- A pair of these hangs the foot of a small hydraulic cylinder below a horizontal 12.7 mm base plate.
- Datum is the centre of the foot pin, 16 mm in diameter. The plate's underside is 98 mm above it.
- The plate isn't directly over the pin. It offers room from 8 to 69 mm behind it.
- The two parts stand 50 mm apart, inside to inside, with the cylinder between them.
- The cylinder leans 10° forward from vertical. It pulls its foot up with 2.6 kN in use. If the mechanism jams it pushes down with 4.4 kN.
- The pin must fit both holes closely, in one line.
- 300 a year, working in rain, sand and cement dust.

The pin lies in front of the plate that has to carry it, so the lug is a bent-looking flat arm: an eye at the bottom, and a foot set back at the top.

A jam is the worst case, with 2.2 kN on each lug. The force line passes well in front of the weld and gives 110 Nm there. The foot is 44 mm long in 6.35 mm plate, which has 2,049 mm³. Bending is 54 MPa, and 61 MPa with the direct load. S355 plate takes that easily.

The outline keeps about the same width from eye to foot, with a 20 mm radius at the front. Round the pin 8 mm of plate remain.

The lug is laser cut without its hole. After both lugs are welded to the plate, the 16 mm holes are made and reamed in one pass, since welding would pull finished holes out of line. It is powder coated afterwards with the holes plugged, since a coat inside them would keep the pin out.

The part in build123d (millimetres):

```python
"""Base lug."""

from math import cos, radians, sin
from build123d import *

T6 = 6.35
INNER_TUBE = (40, 40, 4, 8)
PIN = 16
ARM_Z = 48
GATE_FOOT = (-65, 25)
GATE_LEAN = 10
TAP_FOOT = -56
BASE_Z = ARM_Z + INNER_TUBE[1] / 2
BASE_X = (-105, -47, 14)


def sind(angle):
    return sin(radians(angle))


def cosd(angle):
    return cos(radians(angle))


def outline(*corners):
    """A plate's outline through (x, y) or (x, y, corner radius)."""
    face = Face(Wire.make_polygon([c[:2] for c in corners]))
    for x, y, *radius in corners:
        if radius:
            face = face.fillet_2d(radius[0], [face.vertices().sort_by_distance((x, y, 0))[0]])
    return face if face.normal_at().Z > 0 else -face


def pierce(diameter, *centres):
    """Cuts round holes in the open sketch."""
    with Locations(*centres):
        Circle(diameter / 2, mode=Mode.SUBTRACT)


TAP_PIN = (GATE_FOOT[0] - TAP_FOOT * sind(GATE_LEAN), GATE_FOOT[1] + TAP_FOOT * cosd(GATE_LEAN))

top, start, end = BASE_Z - TAP_PIN[1], BASE_X[1] + 3 - TAP_PIN[0], BASE_X[2] - 14 - TAP_PIN[0]
with BuildPart() as lug:
    with BuildSketch():
        add(outline((-16, -16, 14), (16, -16, 14), (end, top - 12, 10), (end, top), (start, top), (-16, 10, 20)))
        pierce(PIN, (0, 0))
    extrude(amount=T6 / 2, both=True)

result = lug.part
```
